- Keep hot-melt strings and dust off a pair of guide rails and a belt, while a table rides over the top.
- Datum: middle of the rail seats; u along the travel, v across, w up.
- End caps: inner faces at u ±230, outline 160 wide and 36 high with top corners of 4 radius, which this part continues. Each has a seat at w 34.8 with M3 threads at u ±224, v ±40.
- Saddle: top at w 26, reaching out sideways past v ±80 along the whole stroke.
- Table: side plates from v ±81 outwards, underside at w 40.
- Load: a hand leaning with 20 N in the middle; nothing may touch the saddle.
- Glue must peel off it.
- 200 a year.

Only the ends can hold this cover, because the saddle comes out along both sides. It has to span some 450 mm by itself. A flat 1.2 mm sheet would sag about 1.6 mm under its own weight.

I bend an 8.5 mm flange down each long side, which raises I from 23 to about 390 mm⁴. The sag falls to 0.1 mm, and a 20 N hand adds 20 × 448³ / (48 × 210,000 × 390) ≈ 0.5 mm. The flanges stop at w 27.5, 1.5 mm above the saddle, so that still clears.

DC01 bends well at this thickness and sits flush with the caps. The bends have a 4 mm outside radius like theirs, and the length of 459 mm leaves 0.5 mm at each end. Four M3 button screws hold it; their low heads pass under the table. Powder coat all over gives a surface that glue can be peeled from.

CAD program (FreeCAD, mm):

```python
"""Y cover."""

import FreeCAD as App
import Part
from FreeCAD import Vector


def both(a):
    return -a, a


def grid(us, vs):
    return [(u, v) for u in us for v in vs]


CLEAR = {3: 3.4, 4: 4.5, 5: 5.5, 6: 6.6, 8: 9}  # ISO 273 medium
SHEET = 1.2
SEAM = 0.5
BED_HALF = 230
Y_COVER_V = 80
Y_COVER_BOTTOM = 27.5
Y_COVER_TOP = 36
Y_COVER_R = 4
CAP_SCREW_IN = 6
Y_COVER_SCREW_V = 40


def rounded(v, top, radius):
    """A block along X, as long as the cover, with its two long top edges rounded."""
    u = BED_HALF - SEAM
    block = Part.makeBox(2 * u, 2 * v, top - Y_COVER_BOTTOM, Vector(-u, -v, Y_COVER_BOTTOM))
    edges = [
        e for e in block.Edges
        if abs(e.CenterOfMass.z - top) < 1e-6 and abs(abs(e.CenterOfMass.y) - v) < 1e-6
    ]
    return block.makeFillet(radius, edges)


def holes(points, way, d, depth):
    return [Part.makeCylinder(d / 2, depth, p, way) for p in points]


Y_COVER_SCREWS = grid(both(BED_HALF - CAP_SCREW_IN), both(Y_COVER_SCREW_V))

outside = rounded(Y_COVER_V, Y_COVER_TOP, Y_COVER_R)
inside = rounded(Y_COVER_V - SHEET, Y_COVER_TOP - SHEET, Y_COVER_R - SHEET)
cover = outside.cut(inside)

screws = [Vector(x, y, Y_COVER_TOP) for x, y in Y_COVER_SCREWS]
cover = cover.cut(holes(screws, Vector(0, 0, -1), CLEAR[3], SHEET))

result = cover.removeSplitter()
Part.show(result)
```
